Up to three video antennas with 3.5 mm stems are to be held at the tail of a quadcopter, pointing up, back and apart from one another. Two 3.5 mm standoffs at (±8.3, 0) carry the fitting, in the space between a receiver tray at z 0, whose front wall slopes back from y 5.6 there to y 8 at z 4.1, and the underside of a 2 mm plate at z 10.5; y runs rearward. That plate surrounds each standoff with an ear from about x 5 to 11, ending at y 3, and leaves the space between and behind the ears free. The receiver's lead, up to 7 mm wide and 2 mm thick, runs forward underneath on the centre line. Stems are pushed in by hand and must hold without glue or screws. The yearly number is 500.

Stems held by friction need sockets slightly too small that can spring. I print the mount in PA12 powder, which is elastic enough and allows bores in three directions.

Sleeves 10.5 mm high fill the space on the standoffs, so the neighbours shut them in. A body joins them, with a way 9 mm wide and 2.5 mm high underneath for the lead. A stepped ledge rises between and behind the plate's ears to back the root of the sockets.

Three sockets fan out from one point in a plane rising at 55°, the outer two splayed by 36° in that plane, with a 3 mm web between. All are bored 3.4 mm for the 3.5 mm stems and have 0.5 mm slits. The centre one is slit on top, the outer ones below over 10 mm.

The outer sockets grip only over their first 2.5 mm and are bored 3.7 mm behind, which eases pushing a stem in. Their bores run into the centre one, which goes through the body, so loose powder can run out.

The part in build123d (millimetres):

```python
"""Antenna mount."""

from math import cos, radians, sin, tan
from build123d import *

CLEAR_H = 19
POST_D = 3.5
REAR_POST = (8.3, 61)
FIT = 0.1
SLEEVE_D, SLEEVE_BORE = 6.2, POST_D + 2 * FIT
BORE_LEAD = 0.3
SLIT_W = 0.5  # a hairline, as narrow as prints open
TRAY_SLEEVE_H = 8.5
TRAY_NOTCH_W = 9
LEAD_WAY_H = 2.5
MOUNT_H = CLEAR_H - TRAY_SLEEVE_H
MOUNT_FRONT, MOUNT_BACK = 1.2, 5.3
SLEEVE_IN, SLEEVE_OUT = REAR_POST[0] - SLEEVE_D / 2, REAR_POST[0] + SLEEVE_D / 2
MOUNT_EDGE = [(0, MOUNT_FRONT, 0), (SLEEVE_IN, MOUNT_FRONT, 1), (SLEEVE_IN, -SLEEVE_D / 2, SLEEVE_D / 2), (SLEEVE_OUT, -SLEEVE_D / 2, SLEEVE_D / 2),
              (SLEEVE_OUT, 2.4, SLEEVE_D / 2), (6.5, MOUNT_BACK, 5), (0, MOUNT_BACK, 0)]
LEDGE_H, LEDGE_STEP_Y, LEDGE_STEP_H = 3.2, 2.3, 1  # a stepped ledge at the sockets' root, between and behind the top plate's ears
EAR_ROOM = [(3.2, -4, 0), (5.8, 3.3, 2.6), (8.4, 3.3, 0), (8.4, 6, 0), (12, 6, 0), (12, -4, 0)]
FAN_AT, FAN_TILT, FAN_SPLAY, FAN_WEB_T = (3.7, 8.3), 55, 36, 3  # three sockets fan out from one point, in a plane that leans back
STEM_D = 3.5  # of a video antenna: each socket is slit, and clamps it
CENTRE_SOCKET = (6.4, STEM_D - FIT, 15.2)  # diameter, bore and length
SIDE_SOCKET = (6.2, STEM_D - FIT, 12.6)
SIDE_SLIT_L = 10  # under each side socket, from its mouth; nylon ones need it to spring
SIDE_GRIP_L, SIDE_RELIEF_D = 2.5, STEM_D + 2 * FIT  # a side socket grips at its mouth, and is bored wider behind


def outline(corners):
    """A face through corners (x, y, radius), each rounded by its radius."""
    points = [Vector(x, y) for x, y, _ in corners]
    edges, ends = [], []
    for before, here, after, (_, _, r) in zip(points[-1:] + points, points, points[1:] + points[:1], corners):
        a, b = (before - here).normalized(), (after - here).normalized()
        half = radians(abs(a.get_angle(b))) / 2
        ends.append((here + a * (r / tan(half)), here + b * (r / tan(half))))
        if r:
            edges.append(Edge.make_three_point_arc(ends[-1][0], here + (a + b).normalized() * (r / sin(half) - r), ends[-1][1]))
    edges += [Edge.make_line(p, q) for (_, p), (q, _) in zip(ends, ends[1:] + ends[:1]) if (q - p).length > 1e-6]
    face = Face(Wire(edges))
    return face if face.normal_at().Z > 0 else -face


def flipped(corners):
    return [(-x, y, r) for x, y, r in corners]


def symmetric(half):
    """The whole face of a half outline that starts and ends on the centre line."""
    whole = half + flipped(half[-2:0:-1])
    return outline([c for c in whole if c[0] or c[2]])


def pair(x, y):
    return [(x, y), (-x, y)]


def leaning(at, tilt):
    """A plane through y, z that faces forward and up by tilt; its y runs up the slope."""
    return Plane((0, *at), x_dir=(1, 0, 0), z_dir=(0, -cos(radians(tilt)), sin(radians(tilt))))


def led_bore(d, length, far_lead=BORE_LEAD):
    """What is cut out for a bore along z, with a lead-in at its mouth and at its far end."""
    r = d / 2
    with BuildPart() as bore:
        with BuildSketch(Plane.XZ):
            Polygon((0, 0), (r + BORE_LEAD, 0), (r, BORE_LEAD), *[(r, length - far_lead)] * bool(far_lead), (r + far_lead, length), (0, length), align=None)
        revolve(axis=Axis.Z)
    return bore.part


def socket_fan():
    """The three sockets with the web between them, and their bores: the centre one goes on through the body, and the side ones run into it."""
    plane, side = leaning(FAN_AT, 90 - FAN_TILT), (*SIDE_SOCKET, -STEM_D / 2)
    sockets = [(0, *CENTRE_SOCKET, FAN_AT[1]), (FAN_SPLAY, *side), (-FAN_SPLAY, *side)]
    mouths = [plane * Rot(Z=splay) * Pos(0, length) * Rot(X=90) for splay, _, _, length, _ in sockets]
    bores = [Plane(mouth) * led_bore(bore, length + beyond, 0) for mouth, (_, _, bore, length, beyond) in zip(mouths, sockets)]
    with BuildPart() as reliefs:
        for mouth, (_, _, _, length, beyond) in zip(mouths[1:], sockets[1:]):
            with BuildSketch(Plane(mouth).offset(SIDE_GRIP_L)):
                Circle(SIDE_RELIEF_D / 2)
            extrude(amount=length + beyond - SIDE_GRIP_L)
    with BuildPart() as fan:
        for mouth, (_, d, _, length, beyond) in zip(mouths, sockets):
            with BuildSketch(Plane(mouth)):
                Circle(d / 2)
            extrude(amount=length + beyond / 2)
        with BuildSketch(plane):
            with BuildLine():
                rim = CenterArc((0, 0), SIDE_SOCKET[2] - FIT, 90 - FAN_SPLAY, 2 * FAN_SPLAY)
                Polyline(rim @ 1, (0, 0), rim @ 0)
            make_face()
        extrude(amount=FAN_WEB_T / 2, both=True)
        split(bisect_by=Plane.ZX.offset(LEDGE_STEP_Y))
    return fan.part, [*bores, reliefs.part]


(fan, bores), posts, sleeve_bore = socket_fan(), pair(REAR_POST[0], 0), led_bore(SLEEVE_BORE, MOUNT_H)
with BuildPart() as mount:
    with BuildSketch():  # sleeves and the body between them
        add(symmetric(MOUNT_EDGE))
    extrude(amount=MOUNT_H + LEDGE_H)
    with BuildSketch(Plane.XY.offset(MOUNT_H)):  # ledge
        add([outline(EAR_ROOM), outline(flipped(EAR_ROOM))])
    extrude(amount=LEDGE_H, mode=Mode.SUBTRACT)
    with BuildSketch(Plane.XY.offset(MOUNT_H + LEDGE_H)):
        Rectangle(2 * REAR_POST[0], 2 * LEDGE_STEP_Y)
    extrude(amount=-LEDGE_STEP_H, mode=Mode.SUBTRACT)
    add(fan)
    with Locations(*posts):
        add(sleeve_bore, mode=Mode.SUBTRACT)
    for bore in bores:
        add(bore, mode=Mode.SUBTRACT)
    with BuildSketch(Plane.XZ):
        SlotOverall(TRAY_NOTCH_W, 2 * LEAD_WAY_H)
    extrude(amount=-2 * MOUNT_BACK, mode=Mode.SUBTRACT)
    with BuildSketch(leaning(FAN_AT, 90 - FAN_TILT)), Locations((0, CENTRE_SOCKET[2] / 2)):  # a hairline slit lets the centre socket spring
        Rectangle(SLIT_W, 2 * CENTRE_SOCKET[2])
    extrude(amount=MOUNT_H, mode=Mode.SUBTRACT)
    with BuildSketch(leaning(FAN_AT, 90 - FAN_TILT)), PolarLocations(SIDE_SOCKET[2], 2, 90 - FAN_SPLAY, 2 * FAN_SPLAY, endpoint=True):
        SlotOverall(2 * SIDE_SLIT_L, SLIT_W)  # the side sockets are slit from below
    extrude(amount=-SIDE_SOCKET[0], mode=Mode.SUBTRACT)

result = mount.part
```
